This part carries the worm shaft of a dividing head and moves the worm in and out of its wheel; 400 a year, oiled by can, among swarf. Measured from the drum's side face, the 13.96 mm shaft has a thrust nut 36 mm inside and a 19 mm collar 38.5 mm outside, each pushing up to 860 N, and the drum's 34 mm bore lies parallel to the worm's working axis, 1.3 mm farther from the wheel and 2.25 mm toward the nose. The worm must lift more than 3.5 mm to clear, an M8 screw with a 5.5 mm dog point reaches 2 mm into the bore, 12 mm inside the face and 53° above level on the nose side, oil drips in from above at the same depth, and the outer end takes index plates with a 19 mm bore, 9 mm thick with their sector arms, on three M4 screws on a 31 mm circle.

The two axes lie √(1.3² + 2.25²) = 2.6 mm apart, so a journal turned 2.6 mm off the shaft's bore fits the drum. Turning it 120° brings the worm to the top of its throw, a lift of 1.3 + 2.6 = 3.9 mm.

Continuous-cast iron bar gives a sound running bore for the steel shaft. The journal is turned in offset jaws, and its thin side keeps 7.4 mm of wall.

A curved slot, 5.8 mm wide and 2 mm deep, takes the dog point. It allows the 120° of release and, with the dog point seated, about 15° the other way for wear, and it keeps the sleeve from sliding out. A 3 mm hole in its floor passes the dripping oil to the shaft.

The 42 mm boss stops the sleeve at the drum's face. The journal reaches 19.6 mm from the shaft's axis, so the 21 mm radius leaves a shoulder all round. Outside it, a neck holds an oiler. A 43 mm flange carries the plate, and a 19 mm hub, 9.5 mm long, centres it.

The part in OpenSCAD (millimetres):

```openscad
// Sleeve. Z runs outward along the shaft's axis, and the drum's side face lies at z = END_X.
// With the worm in mesh, -X points up and -Y toward the nose.

$fn = 96;
EPS = 0.01;

END_X = 58;
PLAY = 0.04;
OILER_D = 6;
OILER_L = 6;
OIL_WAY_D = 3;
OILER_SEAT = OILER_L;  // so the reamer runs out below the oiler
WORM_NUT_L = 8;
WORM_NUT_X = 14;
END_PLAY = 0.01;
SLEEVE_D = 34;
THROW = 2.6;
RELEASE = 120;
OFF_Y = -THROW * sin(RELEASE);
OFF_Z = -THROW * cos(RELEASE);
SLEEVE_X = WORM_NUT_X + WORM_NUT_L + END_PLAY;
GROOVE_D = 30;
GROOVE_W = 5.8;
GROOVE_END_D = 12;
WEAR = 20;
SET_X = 46;
SET_AT = 53;
BOSS_D = 42;
BOSS_END = 66;
SLEEVE_NECK_D = 29.5;
NECK_FILLET = 2;
FLANGE_D = 43;
FLANGE_X = 79;
FLANGE_END = 87;
HUB_D = 19;
HUB_END = 96.5;
SLEEVE_OILER_X = 72.5;
PLATE_PCD = 31;  // for the index plate
PLATE_SCREW_D = 4;
PLATE_SCREW_DEEP = 5;
SHAFT_D = 14;
EDGE = 0.5;
BORE_EDGE = 0.3;

// Points on an arc around a center, from one angle to another.
function arc(center, r, from, to, steps = 24) =
    [for (i = [0:steps]) let (a = from + (to - from) * i / steps) center + r * [cos(a), sin(a)]];

SLEEVE_R = (SLEEVE_D - PLAY) / 2;
GROOVE_R = (GROOVE_D + GROOVE_END_D) / 2;
GROOVE_FROM = 270 - SET_AT - RELEASE;
GROOVE_ARC = RELEASE + WEAR;

// half sections, as [radius, z] corners
SLEEVE_JOURNAL = [
    [SLEEVE_R - EDGE, SLEEVE_X],
    [SLEEVE_R, SLEEVE_X + EDGE],
    [SLEEVE_R, END_X + EPS]
];
SLEEVE_NECK = concat(
    [[BOSS_D / 2, BOSS_END - EDGE], [BOSS_D / 2 - EDGE, BOSS_END]],
    arc([SLEEVE_NECK_D / 2 + NECK_FILLET, BOSS_END + NECK_FILLET], NECK_FILLET, 270, 180),
    arc([SLEEVE_NECK_D / 2 + NECK_FILLET, FLANGE_X - NECK_FILLET], NECK_FILLET, 180, 90),
    [[FLANGE_D / 2 - EDGE, FLANGE_X], [FLANGE_D / 2, FLANGE_X + EDGE]]
);
SLEEVE_FRONT = [
    [FLANGE_D / 2, FLANGE_END - EDGE],
    [FLANGE_D / 2 - EDGE, FLANGE_END],
    [HUB_D / 2, FLANGE_END],
    [HUB_D / 2, HUB_END - EDGE],
    [HUB_D / 2 - EDGE, HUB_END]
];
SLEEVE_BORE = [
    [SHAFT_D / 2 + BORE_EDGE, SLEEVE_X],
    [SHAFT_D / 2, SLEEVE_X + BORE_EDGE],
    [SHAFT_D / 2, HUB_END - BORE_EDGE],
    [SHAFT_D / 2 + BORE_EDGE, HUB_END]
];

module sleeve() {
    rotate_extrude()
        polygon(concat([[0, END_X], [BOSS_D / 2, END_X]], SLEEVE_NECK, SLEEVE_FRONT, [[0, HUB_END]]));
}

// eccentric journal with the set screw's slot
module journal() {
    translate([-OFF_Z, OFF_Y, 0])
        rotate_extrude()
            polygon(concat([[0, SLEEVE_X]], SLEEVE_JOURNAL, [[0, END_X + EPS]]));
}

module groove() {
    groove_to = GROOVE_FROM + GROOVE_ARC;
    groove_in = GROOVE_R - GROOVE_END_D / 2;

    translate([-OFF_Z, OFF_Y, SET_X]) {
        rotate([0, 0, GROOVE_FROM])
            rotate_extrude(angle = GROOVE_ARC)
                translate([groove_in, -GROOVE_W / 2])
                    square([GROOVE_END_D, GROOVE_W]);
        for (a = [GROOVE_FROM, groove_to])
            rotate([0, 0, a])
                translate([GROOVE_R, 0, 0])
                    cylinder(d = GROOVE_END_D, h = GROOVE_W, center = true);
    }
}

module bore() {
    r = SHAFT_D / 2 + BORE_EDGE;
    rotate_extrude()
        polygon(concat(
            [[0, SLEEVE_X - EPS], [r, SLEEVE_X - EPS]],
            SLEEVE_BORE,
            [[r, HUB_END + EPS], [0, HUB_END + EPS]]
        ));
}

module plate_holes() {
    for (a = [0, 120, 240])
        rotate([0, 0, a])
            translate([PLATE_PCD / 2, 0, FLANGE_END - PLATE_SCREW_DEEP])
                cylinder(d = PLATE_SCREW_D, h = PLATE_SCREW_DEEP + EPS);
}

// oiler seat with its drill point
module oiler_seat() {
    translate([-SLEEVE_NECK_D / 2, 0, SLEEVE_OILER_X])
        rotate([0, 90, 0])
            rotate_extrude()
                polygon([
                    [0, -1],
                    [OILER_D / 2, -1],
                    [OILER_D / 2, OILER_SEAT],
                    [0, OILER_SEAT + OILER_D / 2 / tan(118 / 2)]
                ]);
}

// oil ways, from inside the bore out to the oiler and to the groove
module oiler_way() {
    translate([0, 0, SLEEVE_OILER_X])
        rotate([0, -90, 0])
            cylinder(d = OIL_WAY_D, h = SLEEVE_NECK_D / 2);
}

module groove_way() {
    translate([-OFF_Z, OFF_Y, SET_X])
        rotate([0, -90, 0])
            cylinder(d = OIL_WAY_D, h = GROOVE_D / 2 + 1);
}

difference() {
    union() {
        sleeve();
        journal();
    }
    groove();
    bore();
    plate_holes();
    oiler_seat();
    oiler_way();
    groove_way();
}
```
